A small transport robot needs one main plate that carries its wheels, lift and body, with its underside 124 mm above the floor. From the middle of the drive axle, x sideways and y rearward: drive wheels 150 mm across and 40 wide stand at x = ±234 and rise 7 mm; rocker pivot blocks sit below at (±165, 110), each with four M6 screws on 56 × 74 mm and two 5 mm dowels 74 mm apart along y; caster blocks sit below at (±165, −230), each with four M6 on a 48 mm circle, and push up with 390 N each. Lift pulleys with 42 mm flanges turn above at (0, −122), (±190, 110) and, on the lift's motor, (0, 180); their end screws reach 3 mm below the plate's top, and their belt runs 5.5 mm above it. The shell leaves 514 × 644 mm inside, with corners of about 110 mm radius; strips behind its seams narrow it to 507 mm from y = ±184 to ±214. We build 100 a year.

One flat part has to hold many positions true to each other, so I laser-cut it from 8 mm 6061-T6 and mill the precise holes. It measures 506 × 636 mm with 112 mm corners.

Eight millimetres gives M5 and M6 screws a full thread in the plate itself. The narrowest section without a block under it is about 300 mm wide, just ahead of the pivot blocks. Even with no load pressing down ahead of it, the casters' push gives 2 × 390 × 295 / 3,200 = 72 MPa there.

The wheel notches start at x = 208 and are 134 mm long, which leaves about 3 mm beside a raised wheel. A 56 mm hole under each pulley, or the rear window under the motor's, clears its end screw and lets a new belt dip under it.

The block screws are countersunk from above, so no head stands in the belt's way. One dowel of each pair gets a round hole and the other a slot along y, so small pitch errors don't jam them. Two large windows save weight, and the front one and a rear notch pass the cables.

The part in FreeCAD (millimetres):

```python
"""Chassis plate."""

import math
import FreeCAD as App
import Part
from FreeCAD import Vector


def mirrored(points):
    """The points and their images across the robot's centre line."""
    return [(s * x, y) for x, y in points for s in ((1, -1) if x else (1,))]


def grid(dx, dy, x=0, y=0):
    """The corners of a rectangle about (x, y); two points if one side is 0."""
    return sorted({(x + i * dx / 2, y + j * dy / 2) for i in (-1, 1) for j in (-1, 1)})


def circle_of(d, count, first=45):
    return [(d / 2 * math.cos(a), d / 2 * math.sin(a)) for a in (math.radians(first + 360 * k / count) for k in range(count))]


CLEAR = {3: 3.4, 4: 4.5, 5: 5.5, 6: 6.6}
SINK = {3: 7.0, 4: 9.2, 5: 11.4, 6: 13.7}  # ISO 10642 heads lie just under the face
WIDTH = 520
LENGTH = 650
COVER_WALL = 3
SIDE_T = 3
SEAT_DEPTH = 0.8
GLUE_GAP = 0.1
CHASSIS_T = 8
CHASSIS, CHASSIS_R = (506, 636), 112
WHEEL_NOTCH_X, WHEEL_NOTCH = 208, 134
CABLE_NOTCH = (70, 44)
CHASSIS_WINDOWS = [(0, 160, 150, 190), (0, -202, 150, 84)]  # the harness hangs free in the front one
FLANGE_WINDOW = (26, 44)  # room over a rocker's bearing flange, which rises to 1 mm below the plate, and further if its buffer is squeezed
PULLEY_RELIEF_D = 56  # a new belt dips through it, under the pulley
TRAY_SCREWS = mirrored([(109, y) for y in (-272, -185, -115)])
ANGLE_HOLE = 17  # from the heel to the screws
RAIL_X = WIDTH / 2 - SIDE_T
FOOT_SCREWS = (-10, 10)
SIDE_FOOT_X, SIDE_FOOT_Y = RAIL_X + SEAT_DEPTH - GLUE_GAP, (-105, 105)
COVER_FOOT_X, COVER_FOOT_Y = (-120, 120), LENGTH / 2 - COVER_WALL
UPRIGHT_Y = (-178, 178)
UPRIGHTS = mirrored([(RAIL_X - ANGLE_HOLE, y) for y in UPRIGHT_Y])
BRIDGE_SCREWS = mirrored([(149, -286), (149, -212)])
CAMERA_FOOT_SCREWS = mirrored([(18, -267)])
PANEL_SCREWS = mirrored([(119, 277)])
BOGIE_X = 165
ARM_T = 8
PIVOT_Y = 100
BLOCK_Y = 10
BLOCK_SCREWS, BLOCK_DOWELS, DOWEL = grid(56, 74, 0, BLOCK_Y), grid(0, 74, 0, BLOCK_Y), (5, 16)
DOWEL_FIT, DOWEL_SLOT = 0.02, 6.5  # tight in the block and free in the chassis, where one of each pair has a slot
BUFFER_Y = (-60, 226)
CASTER_Y = 230
CASTER_BLOCK_SCREWS = circle_of(48, 4, 0)
FRONT_CASTERS = mirrored([(BOGIE_X, -CASTER_Y)])
JACKS = [(0, -122), (190, 110), (-190, 110)]
PILLARS = mirrored([(53, -122), (190, 57), (190, 163)])
BATTERY, BATTERY_Y = (178, 240, 88), 168
FOAM_SQUEEZED = 3
RETAINER_X, RETAINER_Y = (-62, 62), BATTERY_Y + BATTERY[1] / 2 + FOAM_SQUEEZED
SHELF_SCREWS = mirrored([(212, -178), (198, 12)])
ROUTER_AT = (195, -236)
ROUTER_EARS = grid(0, 82)
FUSE_AT = (98, 226)
FUSE_EARS = grid(0, 56)


def prism(arcs):
    """A plate-thick solid whose outline joins the arcs with straight lines."""
    edges = []
    for arc, following in zip(arcs, arcs[1:] + arcs[:1]):
        edges += [arc, Part.makeLine(arc.valueAt(arc.LastParameter), following.valueAt(following.FirstParameter))]
    return Part.Face(Part.Wire(edges)).extrude(Vector(0, 0, CHASSIS_T))


def rounded(dx, dy, r, x=0, y=0):
    corners = [(1, 1), (-1, 1), (-1, -1), (1, -1)]
    return prism([
        Part.makeCircle(r, Vector(x + i * (dx / 2 - r), y + j * (dy / 2 - r), 0), Vector(0, 0, 1), 90 * k, 90 * k + 90)
        for k, (i, j) in enumerate(corners)
    ])


def bore(d, at):
    return [Part.makeCylinder(d / 2, CHASSIS_T, Vector(x, y, 0)) for x, y in at]


def slot(length, width, at):
    """Slots along y."""
    k = (length - width) / 2
    return [
        prism([
            Part.makeCircle(width / 2, Vector(x, y + k, 0), Vector(0, 0, 1), 0, 180),
            Part.makeCircle(width / 2, Vector(x, y - k, 0), Vector(0, 0, 1), 180, 360),
        ])
        for x, y in at
    ]


def sink(d, face, at):
    """90 degree countersinks, down from the face."""
    r = SINK[d] / 2
    return [Part.makeCone(0, r, r, Vector(x, y, face - r)) for x, y in at]


def shifted(points, by, turn=0):
    c, s = round(math.cos(math.radians(turn)), 12), round(math.sin(math.radians(turn)), 12)
    return [(by[0] + x * c - y * s, by[1] + x * s + y * c) for x, y in points]


def repeated(points, places):
    return [p for place in places for p in shifted(points, place)]


def both_ends(points):
    return points + shifted(points, (0, 0), 180)


PIVOTS = mirrored([(BOGIE_X, PIVOT_Y)])
BUFFERS = mirrored([(BOGIE_X, y) for y in BUFFER_Y])
SIDE_FOOT_SCREWS = mirrored([(SIDE_FOOT_X - ANGLE_HOLE, y + k) for y in SIDE_FOOT_Y for k in FOOT_SCREWS])
BATTERY_STOP_SCREWS = [(k, BATTERY_Y - BATTERY[1] / 2 - ANGLE_HOLE) for k in FOOT_SCREWS]
RETAINER_SCREWS = [(x + k, RETAINER_Y + ANGLE_HOLE) for x in RETAINER_X for k in FOOT_SCREWS]
COVER_FOOT_SCREWS = [(x + k, COVER_FOOT_Y - ANGLE_HOLE) for x in COVER_FOOT_X for k in FOOT_SCREWS]
CHASSIS_DEVICE_SCREWS = shifted(ROUTER_EARS, ROUTER_AT) + shifted(FUSE_EARS, FUSE_AT)
CHASSIS_SUNK = repeated(BLOCK_SCREWS, PIVOTS) + repeated(CASTER_BLOCK_SCREWS, FRONT_CASTERS)
CHASSIS_CLEAR = {6: PILLARS, 5: UPRIGHTS + BATTERY_STOP_SCREWS + RETAINER_SCREWS + COVER_FOOT_SCREWS}
CHASSIS_TAPPED = {6: BUFFERS, 5: both_ends(TRAY_SCREWS + BRIDGE_SCREWS) + CAMERA_FOOT_SCREWS + PANEL_SCREWS + SHELF_SCREWS + SIDE_FOOT_SCREWS, 4: CHASSIS_DEVICE_SCREWS}
DOWEL_HOLES, DOWEL_SLOTS = (repeated([dowel], PIVOTS) for dowel in BLOCK_DOWELS)

plate = rounded(*CHASSIS, CHASSIS_R)

openings = [rounded(100, WHEEL_NOTCH, 8, x, y) for x, y in mirrored([(WHEEL_NOTCH_X + 50, 0)])]
openings.append(rounded(CABLE_NOTCH[0], 2 * CABLE_NOTCH[1], 8, 0, CHASSIS[1] / 2))
for x, y, dx, dy in CHASSIS_WINDOWS:
    openings.append(rounded(dx, dy, 20, x, y))
openings += [rounded(*FLANGE_WINDOW, 4, x, y) for x, y in mirrored([(BOGIE_X + ARM_T / 2, 0)])]
plate = plate.cut(openings)

holes = bore(PULLEY_RELIEF_D, JACKS)
holes += bore(DOWEL[0] + DOWEL_FIT, DOWEL_HOLES)
holes += slot(DOWEL_SLOT, DOWEL[0] + DOWEL_FIT, DOWEL_SLOTS)
for d, at in CHASSIS_CLEAR.items():
    holes += bore(CLEAR[d], at)
for d, at in CHASSIS_TAPPED.items():
    holes += bore(d, at)
holes += bore(CLEAR[6], CHASSIS_SUNK)
plate = plate.cut(holes)
plate = plate.cut(sink(6, CHASSIS_T, CHASSIS_SUNK))

result = plate.removeSplitter()
Part.show(result)
```
